One of two hinged levers on a cable jack: it pushes the wire cap home, holds the pair shut and anchors the cable. 1,000,000 a year, V-0. Take y rearward from the jack's face, and z from the cable's axis toward this lever's outer side.

- Hinge: 2.6 mm holes at y 16.6, z 7.9, x ±5.5 to ±7.2, with a ridge at x ±6.5 to snap over. The knuckles round them reach out to z 10.2 and back to y 18.9.
- Jack's sides, x ±7.25 to ±8.5: lugs end at y 13.7, and tabs run on from there, narrowing from z ±3.55 to z ±2.3 at y 15.9.
- Cap: takes 100 N forward at x ±5.6 to ±7, y 24.8 when shut.
- Opposite lever: its edge lies at z 0 up to y 31.2, then slopes to z 2.35 at y 33.5, where a skirt with a 9.8 mm slot passes behind. Inside its walls (x ±7.4) are catches at y 30.6, reaching in to x ±6.3, with faces at z −2 raked 12°. It must be possible to free them with a small screwdriver.
- Cable: 5 to 6.35 mm along the axis, held by a 2.5 mm tie.

Holding the levers shut takes a snap that bends easily, so I make the hooks' tongues long. They stand on the inside of the roof and reach 4.1 mm past the seam. Each is up to 1.75 mm thick and 3.6 mm wide. Bending over about 11 mm for a 0.6 mm bite strains it by 1.5 × 1.75 × 0.6 / 11² = 1.3%, which PC-ABS V0 carries. The hook faces are raked 12° to match the catches, so a pull draws them in.

Pins through 1.5 mm square holes form those faces, which keeps the mould to two plates; a screwdriver goes in the same way.

Press blocks at y 24.8 drive the cap, and 2.4 mm studs carry the reaction. The roof runs back to a rounded heel at y 33.4, for a long lever.

Behind it a 6 mm wide saddle passes through the other lever's slot. The tie has 2.8 mm between the rear wall and a lip, and pulls the jacket into a dip 0.4 mm deeper than the 6.5 mm trough.

The model, in CadQuery:

```python
"""Lower cover."""

from math import radians, tan
import cadquery as cq

DRAFT = 0.5
LEAN = tan(radians(DRAFT))
WALL = 1.1
PLAY = 0.1
FIT = 0.2  # between two mouldings, where a catch must still click in or a piece still slide
HALF_W = 8.5
TAB_ROOT, TAB_END = (13.7, 3.55), (15.9, 2.3)
PIVOT_Y = 16.6
PIVOT_Z = 7.9
PIVOT_D = 2.6
CABLE_D = 6.5
PAD_X = 5.6
PAD_Y = 24.8
ROOF_Z, COVER_R, SEAM, SEAM_GAP = 10.6, 0.5, 0.05, 0.15
CHEEK_X = HALF_W - WALL
CHEEK_BEVEL, CUTOUT_Y, REAR_Y = 1.9, 19.4, 33.4
STEP_Y, STEP_Z = 31.2, 2.35  # the seam steps toward the roof at the rear
HEEL_R = 4.2
GRIP_Y, GRIP_PITCH, GRIP_L, GRIP_W, GRIP_H = 25.6, 2.2, 13.4, 1.2, 0.25
CORE_HOLE, CORE_HOLE_X, CORE_HOLE_Y = 1.5, 6.75, 30.6
STUD_D, STUD_X, PRESS_T = PIVOT_D - FIT, 6.2, 1.4
HOOK_X, HOOK_Z, HOOK_BITE, HOOK_W, HOOK_RAKE = 6.6, 2, 0.6, 1.2, 12  # raked so that a pull draws the hooks in
TONGUE_W, TONGUE_T, TONGUE_TOP = 3.6, 1.5, 4.1
SADDLE_W, SADDLE_Z, TIE_END, TIE_LIP, TIE_DIP = 6, 4.7, 37.2, 0.6, 0.4
TONGUE_X = CORE_HOLE_X - CORE_HOLE / 2
AXIS_Z = ROOF_Z + GRIP_H


def across(y):
    """A workplane across the cable that looks to the rear."""
    return cq.Workplane(cq.Plane((0, y, 0), (-1, 0, 0), (0, 1, 0)))


def downward(z):
    return cq.Workplane(cq.Plane((0, 0, z), (-1, 0, 0), (0, 0, -1)))


def outline(*corners):
    """A polygon; a third number rounds that corner."""
    sketch = cq.Sketch().polygon([c[:2] for c in (*corners, corners[0])])
    for u, v, r in (c for c in corners if len(c) == 3):
        sketch = sketch.vertices(cq.selectors.NearestToPointSelector((u, v, 0))).fillet(r).reset()
    return sketch


CHEEK_Y = TAB_ROOT[0] + SEAM_GAP
CHEEK_FOOT = [(TAB_END[0] + SEAM_GAP, SEAM), (TAB_END[0] + SEAM_GAP, TAB_END[1] + PLAY), (CHEEK_Y, TAB_ROOT[1] + PLAY)]
CHEEK = [*CHEEK_FOOT, (CHEEK_Y + 0.05, ROOF_Z - CHEEK_BEVEL, 1.2), (CHEEK_Y + CHEEK_BEVEL, ROOF_Z, 1.2)]
LOWER_SEAM = [(REAR_Y, STEP_Z + PLAY), (STEP_Y - PLAY, SEAM)]
LOWER_REAR = [(REAR_Y - 0.08, ROOF_Z, HEEL_R)]
LOWER_INSIDE = [(REAR_Y - WALL - 0.08, ROOF_Z - WALL, HEEL_R - WALL), (REAR_Y - WALL + 0.1, -ROOF_Z)]


def drafted(corners, half):
    """A side view drawn across the width, which is 2 x half at the seam and narrows toward the roof."""
    foot, top = half + AXIS_Z * LEAN, half - AXIS_Z * LEAN
    width = (
        across(0)
        .polyline([(-foot, -AXIS_Z), (foot, -AXIS_Z), (top, AXIS_Z), (-top, AXIS_Z)])
        .close()
        .extrude(TIE_END)
    )
    return (
        cq.Workplane("YZ", origin=(-half - 1, 0, 0))
        .placeSketch(outline(*corners))
        .extrude(2 * (half + 1))
        .intersect(width)
    )


def cover_room(inside):
    return (
        drafted([(0, -ROOF_Z), (0, ROOF_Z - WALL), *inside], CHEEK_X)
        .faces("<X or >X")
        .edges()
        .filter(lambda e: e.Center().y > PLAY and e.Center().z > PLAY - ROOF_Z)
        .fillet(COVER_R)
    )


def cutout():
    """Where the roof leaves room for the hinge's knuckles."""
    x = CHEEK_X - PIVOT_Z * LEAN
    return (
        cq.Workplane("XY", origin=(0, CUTOUT_Y / 2, PIVOT_Z))
        .rect(2 * x, CUTOUT_Y)
        .extrude(AXIS_Z - PIVOT_Z)
        .edges("|Z and >Y")
        .fillet(COVER_R)
    )


def core_pins(z):
    """The square holes, through which the mould forms the hooks' faces about height z and a screwdriver frees them."""
    return (
        downward(ROOF_Z)
        .pushPoints([(CORE_HOLE_X, CORE_HOLE_Y), (-CORE_HOLE_X, CORE_HOLE_Y)])
        .rect(CORE_HOLE, CORE_HOLE)
        .extrude(ROOF_Z - z + FIT, taper=DRAFT)
    )


def cover_shell(rear, seam, inside):
    shell = (
        drafted([*CHEEK, *rear, *seam], HALF_W)
        .faces("<X or >X")
        .edges()
        .filter(lambda e: e.Center().z > CHEEK_FOOT[-1][1])  # all but those on the seam
        .fillet(COVER_R)
        .cut(cover_room(inside))
        .cut(cutout())
    )
    ribs = (  # grip ribs
        cq.Workplane("XY", origin=(0, GRIP_Y, ROOF_Z))
        .rarray(GRIP_PITCH, GRIP_PITCH, 1, 3)
        .slot2D(GRIP_L, GRIP_W)
        .extrude(GRIP_H, taper=40)
    )
    block_end = CHEEK_X + 0.3
    block_x, block_y = (PAD_X + block_end) / 2, PAD_Y + PRESS_T / 2
    blocks = (  # press blocks, which meet those of the other cover
        downward(ROOF_Z - WALL)
        .pushPoints([(block_x, block_y), (-block_x, block_y)])
        .rect(block_end - PAD_X, PRESS_T)
        .extrude(ROOF_Z - WALL, taper=DRAFT)
    )
    shell = shell.union(ribs).union(blocks)
    for x in (STUD_X, -CHEEK_X):  # pivot studs
        stud = cq.Workplane("YZ", origin=(x, PIVOT_Y, PIVOT_Z)).circle(STUD_D / 2).extrude(CHEEK_X - STUD_X)
        shell = shell.union(stud)
    return shell


def raked(x, z):
    """Height at x of a hook's or a catch's face that lies at z in the middle of the bite, both counted from the cable's axis toward the opposite lever."""
    return z - (x - HOOK_X) * tan(radians(HOOK_RAKE))


tip, rear, face = HOOK_X + HOOK_BITE / 2, CORE_HOLE_Y + CORE_HOLE / 2 - 2 * WALL * LEAN, HOOK_Z + FIT
cover = cover_shell(LOWER_REAR, LOWER_SEAM, LOWER_INSIDE)

tongue_x, tongue_y = TONGUE_X + (0.25 - TONGUE_T) / 2, rear - TONGUE_W / 2
tongues = (  # spring tongues
    downward(ROOF_Z - WALL + PLAY)
    .pushPoints([(tongue_x, tongue_y), (-tongue_x, tongue_y)])
    .rect(TONGUE_T + 0.25, TONGUE_W)
    .extrude(ROOF_Z - WALL + PLAY + TONGUE_TOP, taper=DRAFT)
)
cover = cover.union(tongues).cut(core_pins(-face))

for s in (1, -1):  # hooks with a lead-in
    hook = (
        across(CORE_HOLE_Y - HOOK_W / 2)
        .polyline([
            (s * TONGUE_X, -raked(TONGUE_X, face)),
            (s * tip, -raked(tip, face)),
            (s * tip, -face - 0.4),
            (s * TONGUE_X, -TONGUE_TOP),
        ])
        .close()
        .extrude(HOOK_W)
    )
    cover = cover.union(hook)

for y, z in ((REAR_Y - 0.8, SADDLE_Z), (TIE_END - 1, SADDLE_Z + TIE_LIP)):  # saddle and lip for a tie
    foot = STEP_Z + PLAY
    saddle = (
        across(y)
        .center(0, (foot + z) / 2)
        .rect(SADDLE_W, z - foot)
        .extrude(TIE_END - y)
        .edges("|Y and >Z")
        .fillet(1)
    )
    cover = cover.union(saddle)

for y, end, dip in ((rear + 0.5, TIE_END, 0), (REAR_Y, TIE_END - 1, TIE_DIP)):  # the tie draws the jacket into a dip of the trough
    cover = cover.cut(across(y).circle(CABLE_D / 2 + dip).extrude(end - y))

result = cover
```
